This rod pushes a roller lever open against its spring and holds it there. Measure along the rod from the lever's contact face in its basic position:

- fixed block with a 6.1 bore, 46.5 to 56.5
- captive M6 nut, turned by hand, 56.5 to 64.5
- second block with a 6.1 bore, 64.5 to 74.5.

From the basic position the rod moves 7.8 toward the lever and 1.2 away. It should stay in both blocks throughout. A fixed pin, 2.5 across, stands in the first block at 51.5, square to the rod. Its tip ends 2 from the rod's axis. It must keep the rod from turning and end its travel both ways.

The lever pushes back with up to 140 N. At full reach it leans about 9 degrees and slides a little on the rod's tip as it tilts, which together put about 43 N across it. The anodised aluminium lever must not be scored. 800 a year.

C45 bright bar of 6 mm fits the blocks' bores as it comes, so only the ends, the thread and a keyway need machining. The tip is rounded to 2.5 mm, so no edge digs into the lever as it tilts. It would score bare aluminium: 140 N on so small a curve presses at about 1200 MPa, and aluminium dents below 1000. The lever's designer is therefore asked for a hardened steel disc, 8 mm across and 1 mm thick, glued in flush where the tip bears and centred 2 mm from the rod's axis toward the lever's pivot. As drawn, the lever has no disc and will still be scored; it must get one before the rod is made. Steel yields less, so on the disc the tip presses at about 2000 MPa, and bright C45 dents at about 1500. The rod's first 5 mm are induction-hardened to 55 HRC, which bears over 5000.

The rod is 83 mm long. Pushed fully forward, its tail is at 75.2, still through the second block. The M6 thread starts 52.5 mm from the tip; the nut reaches back to 55.3 at most.

The keyway lets the pin both guide and stop the rod. It is 11.55 mm long: 9 of travel, 2.5 for the pin and a little play. At 1.2 mm deep, it clears the pin's tip by 0.2 mm.

At full reach the tip stands 54.3 mm out of the first block. There, 43 N across it puts about 220 MPa in the thread's core, which cold-drawn C45, good for about 500, carries. Oil protects the surface.

The part in OpenSCAD (millimetres):

```openscad
// Gap rod. M6; a pin in its keyway keeps it from turning and ends its travel.

$fn = 96;

SIDES = [-1, 1];
RUN = 0.05;  // play of the pin in the keyway
EDGE = 0.5;  // chamfer on the tail
MODULE = 1;
FEED_TEETH = 32;
LEVER_L = FEED_TEETH * MODULE;
LEVER_ARM_X = [9, 21];
WHEEL_AT = [49.5, 67.5];
WHEEL_ROOM = 8;
GAP_BLOCK = [10, 17, 24];
ROD_D = 6;
ROD_L = 83;
ROD_TRAVEL = [-1.2, 7.8];
ROD_PIN = 2.5;
ROD_KEYWAY = 1.2;
ROD_TIP = -LEVER_L + LEVER_ARM_X[1];
ROD_NOSE = 2.5;  // the first 5 of the rod are induction-hardened to 55 HRC
GAP_BLOCK_X = [for (side = SIDES) WHEEL_AT[0] + side * (WHEEL_ROOM + GAP_BLOCK[0]) / 2];
eps = 0.01;

function mid(ends) = (ends[0] + ends[1]) / 2;

function size(ends) = abs(ends[1] - ends[0]);

// Round-ended slot along x, sunk to depth below z = 0.
module slot(length, width, depth) {
    translate([0, 0, -depth])
        linear_extrude(depth + eps)
            hull()
                for (side = SIDES)
                    translate([side * (length - width) / 2, 0])
                        circle(d = width);
}

// Rod on the z axis, with a rounded nose at the bottom and a chamfer on top.
module turned_rod() {
    r = ROD_D / 2;
    nose = [for (a = [-90 : 3.75 : 0])
        [r - ROD_NOSE + ROD_NOSE * cos(a), ROD_NOSE + ROD_NOSE * sin(a)]];
    rotate_extrude()
        polygon(concat(
            [[0, 0]],
            nose,
            [[r, ROD_L - EDGE], [r - EDGE, ROD_L], [0, ROD_L]]
        ));
}

difference() {
    turned_rod();
    translate([ROD_D / 2, 0, GAP_BLOCK_X[0] - ROD_TIP + mid(ROD_TRAVEL)])
        rotate([0, 90, 0])
            slot(size(ROD_TRAVEL) + ROD_PIN + RUN, ROD_PIN + RUN, ROD_KEYWAY);
}
```
